- Closes the back of a 31 mm motor and carries its rear bearing and brush card.
- Datum: the tube's rear end, plus outwards; angles about the rotor's axis.
- Tube: 28.4 register, 2 deep, then 28 bore.
- Bearing 10 x 4, floating, from -1.0 to +3.0, with a 0.6 wave washer behind it. Load 20 N at most, 6 N preload.
- Two M2.5 tie screws from the front, at radius 11.7, 45 and 225 degrees; tips at -3.1.
- Brush card, 1.2 thick, rear face at -6.0, held by M2 x 6 screws from the front at radius 11, -45 and 135 degrees. Round each tie screw it has a notch 5.3 wide, open to its edge.
- Live braids at 0 and 180 degrees reach +0.45, between radii 8.4 and 12.1.
- A 4.5 anvil must reach the shaft's end from behind, to press a part on at the other end.
- 60,000 a year.

Four posts, a bearing hub and a spigot in one thin cap call for die-cast zinc. The spigot and bearing seat are then turned in one chucking, so the rotor is centred in the tube.

The spigot is 28.34 across and 1.5 long. The seat is 10.02, which lets the bearing slide under the wave washer, and 4.6 deep for both. Behind it a 0.9 lip holds the washer, with a 5 mm hole for the anvil. The seat needs more depth than the 2.5 thick rim has, so a 15 mm boss stands out 2 at the back.

The floor is 1.2 thick and starts at +1.3, which keeps it 0.85 from the braids.

Two posts reach forward to -8.1, so each tie screw has 5 mm of thread. Two shorter ones stop at -6.0 and carry the card. All four run out into the cap's wall for stiffness and are trimmed to pass into the tube.

The model, in build123d:

```python
"""Rear cap. Z runs backwards along the rotor from the motor's front face; the tube's rear end, the brief's datum, is at z = 57.5."""

from functools import cache
from math import cos, radians, sin, tan
from build123d import *

BOSS_R = 0.3
OUTER_DRAFT = 0.6
BOSS_DRAFT = 2
ROOT_R = 0.5
LEAD_IN = 0.3
PITCH = {2: 0.4, 2.5: 0.45, 3: 0.5, 4: 0.7}  # ISO metric coarse
DRILL_POINT = 140
MOTOR_D = 31
MOTOR_L = 60
REAR_CAP_L = 2.5
REAR_BOSS_D = 15
REAR_BOSS_H = 2
REAR_HOLE_D = 5
TUBE_WALL = 1.5
REGISTER_D = 28.4
REGISTER_PLAY = 0.06
SPIGOT_L = 1.5
CAP_WALL = 1.2
CAP_BORE = 26.4
TIE_SCREW = 2.5
TIE_R = 11.7
TIE_ANGLE = 45
TIE_POST_D = 5
TIE_POST_Z = 49.4
TIE_THREAD_L = 5.7
BEARING_D = 10
BEARING_W = 4
BEARING_SEAT_PLAY = 0.02
REAR_LIP, REAR_HUB_D = 0.9, 13
WAVE_GAP = 0.6
CARD_T = 1.2
CARD_Z = 50.3
CARD_SCREW, CARD_SCREW_L, CARD_SCREW_R, CARD_SCREW_ANGLE, CARD_POST_D = 2, 6, 11, -45, 4.4
ON_FLOOR = (Align.CENTER, Align.CENTER, Align.MIN)


def polar(radius, angle):
    return radius * cos(radians(angle)), radius * sin(radians(angle))


def lean(height, draft):
    return height * tan(radians(draft))


TUBE_BORE = MOTOR_D - 2 * TUBE_WALL
TUBE_END = MOTOR_L - REAR_CAP_L
SPIGOT_D, SEAT_D = REGISTER_D - REGISTER_PLAY, BEARING_D + BEARING_SEAT_PLAY
REAR_SEAT_Z = MOTOR_L + REAR_BOSS_H - REAR_LIP
REAR_BEARING_Z = REAR_SEAT_Z - WAVE_GAP - BEARING_W
CARD_TOP = CARD_Z + CARD_T
TIES = [polar(TIE_R, TIE_ANGLE + turn) for turn in (0, 180)]
CARD_SCREWS = [polar(CARD_SCREW_R, CARD_SCREW_ANGLE + turn) for turn in (0, 180)]


def turned(outline):
    """A solid of revolution about Z from (radius, z) corners."""
    with BuildPart() as solid:
        with BuildSketch(Plane.XZ):
            with BuildLine():
                Polyline(*outline, close=True)
            make_face()
        revolve(axis=Axis.Z)
    return solid.part


def stepped_hole(d, depth, drill, drilled):
    """A blind hole down from z = 0: lead-in, d to depth, then the drill's own size and point."""
    point = drill / 2 / tan(radians(DRILL_POINT / 2))
    return turned([(0, 0), (d / 2 + LEAD_IN, 0), (d / 2, -LEAD_IN), (d / 2, -depth), (drill / 2, -depth),
                   (drill / 2, -drilled), (0, -drilled - point)])


def drilled_depth(thread, depth):
    return round(depth + 1.6 * PITCH[thread], 1)


def tapped_hole(thread, depth):
    return stepped_hole(thread, depth, thread - PITCH[thread], drilled_depth(thread, depth))


def seat(d, deep, hole, lip):
    """The seat of a bush or bearing down from z = 0, and the hole through the lip behind it."""
    return turned([(0, 0), (d / 2 + LEAD_IN, 0), (d / 2, -LEAD_IN), (d / 2, -deep), (hole / 2, -deep), (hole / 2, -deep - lip), (0, -deep - lip)])


def facing_down(spots, z):
    return [Location((*spot, z), (180, 0, 0)) for spot in spots]


def bosses(d, rounds, foot, top, oblongs=()):
    """Drafted bosses from height foot to top, d across at the top: round ones on spots, oblong ones between two spots."""
    height = abs(top - foot)
    root = d + 2 * lean(height, BOSS_DRAFT)
    with BuildPart() as solid:
        with BuildSketch(Plane.XY.offset(min(foot, top))) as plan:
            for centre in rounds:
                with Locations(centre):
                    Circle(root / 2)
            for ends in oblongs:
                SlotArc(Edge.make_line(*ends), root)
        for face in plan.sketch.faces():
            start = face.moved(Location((0, 0, foot - min(foot, top))))
            extrude(start if top > foot else -start, amount=height, taper=BOSS_DRAFT)
    return solid.part


def edges_at(part, z):
    return part.edges().filter_by(lambda e: abs(e.bounding_box().min.Z - z) + abs(e.bounding_box().max.Z - z) < 1e-3)


def posts(spots, d, foot, top):
    """Drafted posts inside a motor cap, run out into its wall and trimmed to pass into the tube."""
    with BuildPart() as solid:
        add(bosses(d, [], foot, top, [(at, Vector(at).normalized() * TUBE_BORE / 2) for at in spots]))
        with Locations((0, 0, min(foot, top))):
            wide, narrow = TUBE_BORE / 2 - 0.1, TUBE_BORE / 2 - 0.1 - lean(abs(top - foot), OUTER_DRAFT)
            Cone(*((wide, narrow) if top > foot else (narrow, wide)), abs(top - foot), align=ON_FLOOR, mode=Mode.INTERSECT)
    return solid.part


REAR_SPIGOT_END, REAR_FLOOR = TUBE_END - SPIGOT_L, MOTOR_L - CAP_WALL
CARD_THREAD_L = CARD_SCREW_L - CARD_T + 0.7


@cache
def rear_cap_body():
    """The rear cap without its holes."""
    rim, spigot, boss, end = MOTOR_D / 2, SPIGOT_D / 2, REAR_BOSS_D / 2, MOTOR_L + REAR_BOSS_H
    with BuildPart() as cap:
        add(turned([
            (0, REAR_BEARING_Z), (REAR_HUB_D / 2 - 0.1, REAR_BEARING_Z), (REAR_HUB_D / 2, REAR_FLOOR - ROOT_R), (REAR_HUB_D / 2 + ROOT_R, REAR_FLOOR),
            (CAP_BORE / 2 - 0.1 - ROOT_R, REAR_FLOOR), (CAP_BORE / 2 - 0.1, REAR_FLOOR - ROOT_R), (CAP_BORE / 2, REAR_SPIGOT_END),
            (spigot - LEAD_IN, REAR_SPIGOT_END), (spigot, REAR_SPIGOT_END + LEAD_IN), (spigot, TUBE_END), (rim, TUBE_END),
            (rim, MOTOR_L), (boss, MOTOR_L), (boss, end), (0, end)]))
        fillet(edges_at(cap, MOTOR_L) + edges_at(cap, end), BOSS_R)
        add(posts(TIES, TIE_POST_D, REAR_FLOOR, TIE_POST_Z))
        add(posts(CARD_SCREWS, CARD_POST_D, REAR_FLOOR, CARD_TOP))
    return cap.part


with BuildPart() as cap:
    add(rear_cap_body())
    with Locations(*facing_down([(0, 0)], REAR_BEARING_Z)):
        add(seat(SEAT_D, BEARING_W + WAVE_GAP, REAR_HOLE_D, REAR_LIP), mode=Mode.SUBTRACT)
    with Locations(*facing_down(TIES, TIE_POST_Z)):
        add(tapped_hole(TIE_SCREW, TIE_THREAD_L), mode=Mode.SUBTRACT)
    with Locations(*facing_down(CARD_SCREWS, CARD_TOP)):
        add(tapped_hole(CARD_SCREW, CARD_THREAD_L), mode=Mode.SUBTRACT)

result = cap.part
```
